- Carries a small line laser beside an upright on the front of a field robot.
- The upright is 40 mm slotted profile. Datum: the middle of its front slot, and its top end.
- Two M6 slot nuts sit in that slot, 12 and 36 mm below the top.
- The laser is 18 mm wide and weighs 40 g. Its middle must stand 58 mm to the left of the slot. It has two M4 threads in its back, also 12 and 36 mm down.
- Nothing may stand above the upright's top or to the right of the profile. To the left, 110 mm is free.
- Allow for a knock of 100 N on the laser from the front.
- Outdoors. 20 a year.

A flat plate does the whole job: the profile's face and the laser's back are parallel, so nothing has to be bent. It is cut by laser from 5052-H32, tumbled, and left bare.

The knock sets the thickness. The laser's middle is 38 mm out from the profile's edge, so 100 N gives 3.8 N m. On a plate 48 mm high and 3 mm thick that is 3,800 / 72 = 53 MPa, well within the alloy.

The plate is 115 mm long. Its right edge and its top lie flush with the profile, and it runs on 95 mm to the left of the slot. Both pairs of holes are 12 mm from the upper and lower edges: 6.6 mm for the slot nuts' screws, 4.5 mm for the laser's. The laser's screws go in from behind, where they stand clear of the profile.

CAD program (CadQuery, mm):

```python
"""Laser plate, seen from the front: x = 0 is the middle of the slot, y = 188 the upright's top, z = 0 the profile's face."""

import cadquery as cq

CLEAR = {3: 3.4, 4: 4.5, 5: 5.5, 6: 6.6, 8: 9, 10: 11}
PROFILE = 40
UPRIGHT_ENDS = (-59, 188)
UPRIGHT_SCREWS = (152, 176)
LASER_X = -58

x0, x1 = -95, PROFILE / 2
y0, y1 = UPRIGHT_SCREWS[0] - 12, UPRIGHT_ENDS[1]

plate = (
    cq.Workplane("XY")
    .box(x1 - x0, y1 - y0, 3, centered=False)
    .translate((x0, y0, 0))
    .edges("|Z")
    .fillet(4)
)

for x, d in ((0, CLEAR[6]), (LASER_X, CLEAR[4])):
    holes = cq.Workplane("XY").pushPoints([(x, z) for z in UPRIGHT_SCREWS]).circle(d / 2).extrude(3)
    plate = plate.cut(holes)

result = plate
```
